- Main tube of a spray robot's forearm; 80 a year. Its weight hangs on the elbow motor.
- Datum: centre of the rear joint; x forward, y left, z up, in mm.
- Rear plate, x 0: eight M10 screws at ±106 on each side, ±36 from mid-side; 8 mm dowels standing at (97, 97), (−97, −97).
- Front carrier, 168 square, x 645: four M8 screws on y and z, radius 71; 6 mm dowels at (−16, −72), (16, 72).
- Three shafts run through at (y, z) = (−55, 55), (55, −55), (−55, −55). Their 45 mm clamp collars at x 626 are tightened from outside, at y −38 above and ±38 below.
- A 56 mm hose sleeve enters from the left at a shallow angle round x 240, under a plate with M4 screws at ±30, ±39.
- Peaks: 2.0 kN m bending, 200 N m twist.
- Overspray and solvent outside.

Weight comes first, so the shell is a thin box in A356. It is sand-cast, as 80 a year won't pay for a die.

From a 244 mm rear flange it tapers within 110 mm to a 186 mm square tube. The sides are 7 mm. Top and bottom thin with the draft, from 6.5 mm in the middle to 5.3 near the corners. At 2.0 kN m these two carry about 2,000,000 / (186 × 5.9 × 180) = 10 MPa, so thicker walls would only add load to the motor.

The 172 mm bore clears the three shafts and leaves the middle to the sleeve. The sleeve enters through a slot 160 mm long and 64 mm high, long because it comes in at a slant.

Pockets behind the rear flange take the M10 heads from outside. Four lugs inside the front end hold the carrier's M8 threads. Three M12 holes near the front let a key reach the collars, and plugs close them against paint.

CAD program (CadQuery, mm):

```python
"""Forearm shell. x runs from the elbow's axis, so the rear joint, the brief's x 0, lies at x 440; y and z are the brief's."""

from math import acos, atan2, copysign, cos, hypot, pi, radians, sin, tan
import cadquery as cq

DRAFT, STOCK = 1, 3  # degrees on castings; machining stock
PLAY = 0.04
LEAD_IN = 0.8
DOWEL_FLOAT = 1  # how far a dowel may lie from the middle of its slot
UP, DOWN = 1, -1  # the side of a plane that a tool comes from
PITCH = {8: 1.25}
TAP_DRILL = {8: 6.8}
CLEARANCE = {10: 11}
DRILL_POINT = 140


def at_x(x):
    return cq.Workplane("YZ", origin=(x, 0, 0))  # spots are (y, z)


def polar(r, angle):
    return r * cos(radians(angle)), r * sin(radians(angle))


def ring(r, count, start=0):
    return [polar(r, start + 360 * k / count) for k in range(count)]


def grid(xs, ys):
    return [(x, y) for x in xs for y in ys]


def corners(x, y):
    return grid((-x, x), (-y, y))


def square_row(line, offsets):
    """Spots along the four sides of a square."""
    return grid((-line, line), offsets) + grid(offsets, (-line, line))


def oblong(w, h, r, x=0, y=0):
    return [(x + i * (w / 2 - r), y + j * (h / 2 - r), r) for i, j in ((1, -1), (1, 1), (-1, 1), (-1, -1))]


def normals(circles):
    """The outward direction of the band from each circle to the next."""
    return [atan2(b[1] - a[1], b[0] - a[0]) - acos((a[2] - b[2]) / hypot(b[0] - a[0], b[1] - a[1])) for a, b in zip(circles, circles[1:] + circles[:1])]


def outline(plane, circles):
    """A band laid anticlockwise round circles (x, y, r)."""
    ways = normals(circles)

    def rim(c, angle):
        return c[0] + c[2] * cos(angle), c[1] + c[2] * sin(angle)

    band = plane.moveTo(*rim(circles[0], ways[-1]))
    for a, b, came, goes in zip(circles, circles[1:] + circles[:1], ways[-1:] + ways, ways):
        if a[2]:
            turn = (goes - came) % (2 * pi)
            band = band.threePointArc(rim(a, came + turn / 2), rim(a, goes))
        band = band.lineTo(*rim(b, goes))
    return band.close()


def along(circles, x0, x1):
    return outline(at_x(x0), circles).extrude(x1 - x0)


def section(x, half, r):
    """A rounded square across x whose top and bottom fall away from the parting by the draft."""
    lean = tan(radians(DRAFT))
    y = half - r
    z = half - lean * y - r * hypot(1, lean)
    return outline(at_x(x), [(0, -half, 0), (y, -z, r), (y, z, r), (0, half, 0), (-y, z, r), (-y, -z, r)])


def drilled(x, way, spots, mouth, d, depth):
    """Blind holes along x; mouth: (diameter, z) points above the drill's own wall, z pointing out of the hole."""
    point = d / 2 / tan(radians(DRILL_POINT / 2))
    wall = [(0, 2), *mouth, (d, -depth), (0, -depth - point)]
    bit = cq.Workplane("XZ").polyline([(w / 2, way * z) for w, z in wall]).close().revolve(360, (0, 0, 0), (0, 1, 0)).val()
    return at_x(x).pushPoints(spots).eachpoint(lambda loc: bit.moved(loc), True)


def tapped(size, x, way, spots, depth):
    d = TAP_DRILL[size]
    return drilled(x, way, spots, [(size, 2), (size, -depth), (d, -depth)], d, depth + 2 * PITCH[size])


def reamed(d, x, way, spots, depth):
    sink = d + 1
    return drilled(x, way, spots, [(sink + 4, 2), (d, (d - sink) / 2)], d, depth)


FLANGE_HALF = 122
FLANGE_R = 40
FLANGE_THICK = 30
FLANGE_GRIP = FLANGE_THICK - 2
FORE_WASHER = (10.5, 18, 1.6)
FLANGE_FACE = oblong(264, 264, 50)
FORE_FROM = 440
FORE_TO = 1085
FORE_SPOTS, FORE_DOWELS, FORE_HALF, FORE_POCKET_D = square_row(106, (-36, 36)), [(-97, -97), (97, 97)], 93, 20
FORE_ROWS = [(FORE_FROM - STOCK, FLANGE_HALF, FLANGE_R), (FORE_FROM + 20, FLANGE_HALF, FLANGE_R), (FORE_FROM + 110, FORE_HALF, 24), (FORE_TO - 35, FORE_HALF, 24),
             (FORE_TO - 32, FORE_HALF + 2, 32), (FORE_TO + STOCK, FORE_HALF, 38)]
FORE_BORE, FORE_END_BORE = oblong(172, 173, 18), oblong(172, 170, 30)  # the sides are 7 thick, top and bottom 6.5 to 5.3; they thicken under the rounded end
BOOT_X = 680
OVAL_SPOTS = corners(30, 39)
OVAL_HOLE = [(60, 0, 20), (0, -132, 164), (-60, 0, 20), (0, 132, 164)]
CARRIER_SPOTS, CARRIER_DOWELS = ring(71, 4), [(-16, -72), (16, 72)]
SHAFT_R = 1.5 * (84 + 20) / 2
SHAFT_ANGLES = (225, 45, 315)  # of the shafts to axes 4, 5 and 6, from down (-z) toward left (+y); the fourth corner stays free
SHAFT_SPOTS = [polar(SHAFT_R, a) for a in SHAFT_ANGLES]
PINION_SHOULDER = FORE_TO - 10
COLLAR_WIDE = 15
COLLAR_ASIDE = 17.5
COLLAR_X = PINION_SHOULDER - 0.3 - 1 - COLLAR_WIDE / 2


def pockets(spots, d, x0, x1):
    """Grooves for the heads of a flange's screws; they open outward and run out on the taper."""
    ways = [(y, z, *((20 * y / abs(y), 0) if abs(y) > abs(z) else (0, 20 * z / abs(z)))) for y, z in spots]
    return [along([(y, z, d / 2), (y + u, z + v, d / 2 + 2)], x0, x1) for y, z, u, v in ways]


def washer_seats(spots, x, washer, r):
    """Flats for a flange's washers, milled from the side into the floors of its screw pockets."""
    reach = washer / 2 + 0.5
    seats = []
    for y, z in spots:
        out = cq.Vector(0, y, 0) if abs(y) > abs(z) else cq.Vector(0, 0, z)
        floor = cq.Plane(cq.Vector(x + 4, y, z) - out.normalized() * reach, (1, 0, 0), out)
        seats.append(outline(cq.Workplane(floor), oblong(8, washer + 2 * r + 0.2, r)).extrude(FLANGE_HALF - out.Length + reach))
    return seats


def fore_skin():
    skin = cq.Workplane(obj=cq.Solid.makeLoft([section(*row).val() for row in FORE_ROWS], True))
    for pocket in pockets(FORE_SPOTS, FORE_POCKET_D, FORE_FROM + FLANGE_THICK, FORE_FROM + 120):
        skin = skin.cut(pocket)
    return skin


def fore_room():
    room = along(FORE_BORE, FORE_FROM - 10, FORE_TO - 45).union(along(FORE_END_BORE, FORE_TO - 45, FORE_TO + 10))
    for a in (0, 90, 180, 270):
        room = room.cut(along(oblong(52, 52, 10, *polar(86, a)), FORE_TO - 26, FORE_TO + 20))  # lugs for the carrier
    return room.union(outline(cq.Workplane("XZ", origin=(BOOT_X, FORE_HALF + 8, 0)), OVAL_HOLE).extrude(24))


part = fore_skin().cut(fore_room())

# root flange and end face
part = part.cut(along(FLANGE_FACE, FORE_FROM, FORE_FROM - STOCK))
part = part.cut(along(oblong(206, 206, 44), FORE_TO, FORE_TO + STOCK))

for seat in washer_seats(FORE_SPOTS, FORE_FROM + FLANGE_GRIP, FORE_WASHER[1], 3.1):
    part = part.cut(seat)

# A pilot or dowel at the first spot centres a joint; the dowel at the second clocks it in this slot, which points at the first
slot_wide = 8 + PLAY
slot_long = slot_wide + 2 * DOWEL_FLOAT
part = part.cut(cq.Workplane("YZ", origin=(FORE_FROM, *FORE_DOWELS[1])).slot2D(slot_long, slot_wide, 45).extrude(14))
part = part.cut(
    cq.Workplane("YZ", origin=(FORE_FROM + LEAD_IN, *FORE_DOWELS[1]))
    .slot2D(slot_long, slot_wide, 45)
    .workplane(offset=-1)
    .slot2D(slot_long + 2, slot_wide + 2, 45)
    .loft(ruled=True)
)

part = part.cut(at_x(FORE_FROM).pushPoints(FORE_SPOTS).circle(CLEARANCE[10] / 2).extrude(FLANGE_THICK))
part = part.cut(reamed(8, FORE_FROM, DOWN, FORE_DOWELS[:1], 14))
part = part.cut(cq.Workplane("XZ", origin=(BOOT_X, FORE_HALF, 0)).pushPoints(OVAL_SPOTS).circle(4 / 2).extrude(10))
part = part.cut(tapped(8, FORE_TO, UP, CARRIER_SPOTS, 20))
part = part.cut(reamed(6, FORE_TO, UP, CARRIER_DOWELS, 10))

# plugged holes in the forearm, through which the front collars are tightened
for x, y in SHAFT_SPOTS:
    side = -copysign(1, x)
    port = cq.Workplane("XY", origin=(COLLAR_X, y - copysign(COLLAR_ASIDE, y), side * (FORE_HALF + 3)))
    part = part.cut(port.circle(12 / 2).extrude(-side * 15))

result = part
```
